- Holds a power circuit board in front of three contactors and guides the board's leads.
- Datum: plane of four M3 threaded pads it is screwed to from the front, at (±92.5, ±90); x across, y up, z forward, in mm.
- Board: 192 × 140, centred. Eight press-in standoffs with 4.2 shanks, at x = ±30 and ±90, y = −52 and 60.
- Behind: contactor caps reach z = −3.5 within |y| = 36. Side walls are at x = ±99.5.
- Leads go over the top and bottom edges to the rear. Each needs a cable tie 14 behind the datum:
  - top: 17.25 either side of x = −60, 0 and 60
  - bottom: x = −77.5, −65, −50, −30, −5, 10, 55 and 70
- Plugs are pushed into the board with about 30 N.
- It must earth through its screws. Air inside may reach 60 °C.
- 3,000 a year.

Galvanised sheet, 1.5 mm thick, earths through its screws without masking and takes press-in standoffs. It is turret punched and gets two bends.

A flat sheet this wide would give by about half a millimetre under a 30 N push on a plug. Lips folded back 22 mm along the top and bottom edges stiffen it. They stand at y = ±72, well outside the contactor caps, so they can reach back past them.

The lips also solve the leads. Each tie passes through a pair of slots, 2.5 × 4.5 mm, with a 4.5 mm bridge between them. Fourteen pairs are punched in the flat, so no clips are needed.

The screws sit beyond the lips. Four ears, 12 mm wide, run past the lip ends to y = ±96, with 2.5 mm of relief between ear and bend. The tray is 197 mm wide, which leaves 1 mm to each wall.

The model, in CadQuery:

```python
"""Board tray."""

import math

import cadquery as cq

SIDES = (-1, 1)
T = 1.5  # sheet, and its inner bend radius
RELIEF = 2.5
TRAY_H, TRAY_D, TAB_X = 90, 224, 92.5
CLEAR = {3: 3.4, 4: 4.5, 5: 5.5, 8: 9, 10: 11, 12: 13.5}
PHASE = 60
PHASES = (-PHASE, 0, PHASE)
SENSOR_AT = (-30, -79)
TRAY_X, TRAY_BODY, TRAY_EAR, TRAY_END, TRAY_LIP = 98.5, 72, 12, TRAY_H + 6, 22
TRAY_LIP_X = TRAY_X - TRAY_EAR - RELIEF
STANDOFF_SHANK = 4.2
FIRING_HOLES = [(x, h) for x in (-90, -30, 30, 90) for h in (-52, 60)]
GATE_PLUG = 17.25
COIL_PLUG = 10
CT_PLUG = -5
FAN_PLUG = -77.5
TIE_D, TIE_SLOT, TIE_PITCH = TRAY_D - 14, (2.5, 4.5), 7
TIES = {1: [x + s * GATE_PLUG for x in PHASES for s in SIDES], -1: [x + u for x in PHASES for u in (COIL_PLUG, CT_PLUG)] + [FAN_PLUG, SENSOR_AT[0]]}


def mirrored(half):
    """A whole outline from its right half."""
    return half + [(-x, y) for x, y in reversed(half) if x]


def corners(x, y):
    return [(i * x, j * y) for i in SIDES for j in SIDES]


def tray_outline(lip):
    """The tray's flat, with its two lips reaching out to h = lip."""
    relief = TRAY_BODY - 2 * T - 1
    top = [(TRAY_X, TRAY_END), (TRAY_X - TRAY_EAR, TRAY_END), (TRAY_X - TRAY_EAR, relief), (TRAY_LIP_X, relief), (TRAY_LIP_X, lip)]
    return mirrored([(x, -h) for x, h in reversed(top)] + top)


root = TRAY_BODY - 2 * T
c45 = math.sqrt(0.5)

tray = (
    cq.Workplane("XY")
    .polyline(tray_outline(root))
    .close()
    .pushPoints(corners(TAB_X, TRAY_H))
    .circle(CLEAR[3] / 2)
    .pushPoints(FIRING_HOLES)
    .circle(STANDOFF_SHANK / 2)
    .extrude(T)
)

# a square bend and its leg
lip = (
    cq.Workplane("YZ")
    .moveTo(root, T)
    .threePointArc((root + 2 * T * c45, -T + 2 * T * c45), (TRAY_BODY, -T))
    .lineTo(TRAY_BODY, T - TRAY_LIP)
    .lineTo(TRAY_BODY - T, T - TRAY_LIP)
    .lineTo(TRAY_BODY - T, -T)
    .threePointArc((root + T * c45, -T + T * c45), (root, 0))
    .close()
    .extrude(TRAY_LIP_X, both=True)
)
tray = tray.union(lip).union(lip.mirror("XZ"))

for s in SIDES:
    slots = (  # bridges for cable ties
        cq.Workplane("XZ", origin=(0, s * TRAY_BODY, TIE_D - TRAY_D))
        .pushPoints([(x + i * TIE_PITCH / 2, 0) for x in TIES[s] for i in SIDES])
        .rect(*TIE_SLOT)
        .extrude(T, both=True)
    )
    tray = tray.cut(slots)

result = tray
```
